The idler pulley of a glass conveyor, 131.8 mm in diameter and 42 mm wide, turns on a standing axle, and one of these supports holds each end of that axle. The axle's end faces lie 24 mm either side of the belt's middle plane and have M8 threads; the flat face of the cross beam that bears the supports is 68.8 mm behind the axle's line, and the axle must be able to move 9 mm away from the beam for tensioning, by a separate screw, and 2 mm toward it. Glass 69 mm above the axle loads each support with 345 N downward, the belt can draw it toward the beam with 750 N, and 320 supports are used a year.

A flat tongue is enough, laser cut from 7.94 mm S235 plate and welded to the beam by its square end. Its inner face lies against the axle's end, which leaves the pulley 3 mm at each side.

The slot is 26 x 9 mm. An M8 clamp screw can move 9 mm each way in it, though toward the beam the pulley's rim stops it after 2.9 mm, and 6 mm of steel remains beyond the slot's end.

With the axle fully out, 345 N on a 77.8 mm lever gives 27 N m at the beam. The tongue is 38 mm high there, so the stress is 14 MPa. That height also keeps it far below the glass. The free corners are rounded to 12 mm.

The part in build123d (millimetres):

```python
"""Idler fork."""

from collections import namedtuple
from build123d import *

Tube = namedtuple("Tube", "w h wall")
T8 = 7.94
CLEARANCE = {3: 3.4, 4: 4.5, 5: 5.5, 6: 6.6, 8: 9, 10: 11, 12: 13.5, 16: 17.5, 20: 22}
TABLE_Y0 = 4230
END_BEAM = Tube(76.2, 50.8, 3.2)
IDLER_Y = 4085
FORK_H = 38
FORK_REACH = TABLE_Y0 - END_BEAM.w - IDLER_Y


def outline(points):
    """A polygon; a third number rounds that corner."""
    if sum(a[0] * b[1] - a[1] * b[0] for a, b in zip(points, [*points[1:], points[0]])) < 0:
        points = points[::-1]
    with BuildSketch() as sketch:
        Polygon(*[p[:2] for p in points], align=None)
        for x, y, radius in (p for p in points if len(p) == 3):
            fillet(sketch.vertices().sort_by_distance((x, y, 0))[0], radius)
    return sketch.sketch


# The axle is drawn along its slot to tension the belt, and clamped.
with BuildPart() as part:
    reach, half = FORK_REACH, FORK_H / 2
    extrude(Plane.YZ * outline([(-half, -half, 12), (reach, -half), (reach, half), (-half, half, 12)]), amount=T8 / 2, both=True)
    with BuildSketch(Plane.YZ):
        SlotOverall(26, CLEARANCE[8])
    extrude(amount=T8, both=True, mode=Mode.SUBTRACT)

result = part.part
```
